A stack of these sheets makes the stator core of a palm-sized drone's motor, and each drone has four motors: 48,000 cores a year. The core is 12 mm across and about 2.5 mm high, with nine wound teeth inside a ring of twelve magnets, 0.15 mm away. Its sheets are lined up on a mandrel by the flat in their bore and baked, which sets their varnish. Then the core is coated, wound and glued on an aluminium tube of 4.96 mm with a flat 2.33 mm from the axis, which sets the angle of the whole core. Each coil, with its insulation, builds up 0.65 mm on each side of its tooth, from a radius of 3.4 mm outward, less a bevel of 0.1 mm at its inner end, and its 0.2 mm wire has to be wound in from the rim. The field goes through about 3,000 full cycles a second at full throttle.

The quantity calls for a progressive die, and the fast-changing field for thin electrical steel. M270-35A is 0.35 mm thick, so seven sheets make 2.45 mm. Thinner sheet would lose less to eddy currents, but needs more strokes for each core.

The coil sets the tooth. At a radius of 3.4 mm, half of one-ninth of the circle is 3.4 x tan 20° = 1.24 mm wide. Take off 0.65 mm for the coil and 0.59 mm remains, enough for a tooth of 1.18 mm. The bevel at the coil's inner end makes room for 1.2 mm: where it ends, at a radius of 3.5 mm, half the tooth and the coil take 1.25 mm of the 1.27 mm there.

At the rim the teeth spread into shoes 0.5 mm deep, which gather the magnets' field and keep the coils in. Gaps of 0.9 mm between them let the wire through.

The 5 mm bore has a flat 2.35 mm from the axis, 0.02 mm clear of the tube's. It lies under a tooth. On the tube that clearance lets a sheet turn 1.4° either way, which is 0.15 mm at the rim: good enough to set the angle of the finished core, but not to line up its sheets. So the mandrel on which all seven are stacked and baked must fit the bore and its flat more closely than the tube does.

The part in FreeCAD (millimetres):

```python
"""Lamination."""

import math
import FreeCAD as App
import Part
from FreeCAD import Vector

TUBE_FLAT = 2.33
STATOR_D, STATOR_BORE, TEETH = 12.0, 5.0, 9
SHEET_T = 0.35
YOKE_D, TOOTH_W, SHOE_D, SLOT_GAP = 6.5, 1.2, 11.0, 0.9
GLUE = 0.02


def slot_arc(radius):
    """The arc about the centre from one tooth's side to the next."""
    angle = math.pi / TEETH - math.asin(TOOTH_W / 2 / radius)
    x, y = radius * math.cos(angle), radius * math.sin(angle)
    return Part.Arc(Vector(x, -y, 0), Vector(radius, 0, 0), Vector(x, y, 0))


def stator_slot():
    """The room between two teeth, open to the rim."""
    inner, outer = slot_arc(YOKE_D / 2), slot_arc(SHOE_D / 2)
    profile = Part.Wire([
        Part.LineSegment(inner.StartPoint, outer.StartPoint).toShape(),
        outer.toShape(),
        Part.LineSegment(outer.EndPoint, inner.EndPoint).toShape(),
        inner.toShape(),
    ])
    slot = Part.Face(profile).extrude(Vector(0, 0, SHEET_T))
    corners = [e for e in slot.Edges if e.BoundBox.ZLength > SHEET_T / 2]
    slot = slot.makeFillet(0.2, corners)
    gap = Part.makeBox(2, SLOT_GAP, SHEET_T, Vector(STATOR_D / 2 - 1, -SLOT_GAP / 2, 0))
    return slot.fuse(gap).removeSplitter()


def stator_bore():
    bore = Part.makeCylinder(STATOR_BORE / 2, SHEET_T)
    keep = Part.makeBox(
        STATOR_BORE + TUBE_FLAT + GLUE, 2 * STATOR_BORE, SHEET_T,
        Vector(-STATOR_BORE, -STATOR_BORE, 0),
    )
    return bore.common(keep)


sheet = Part.makeCylinder(STATOR_D / 2, SHEET_T).cut(stator_bore())
slot = stator_slot()
for i in range(TEETH):
    sheet = sheet.cut(slot.rotated(Vector(0, 0, 0), Vector(0, 0, 1), (180 + 360 * i) / TEETH))

result = sheet.removeSplitter()
Part.show(result)
```
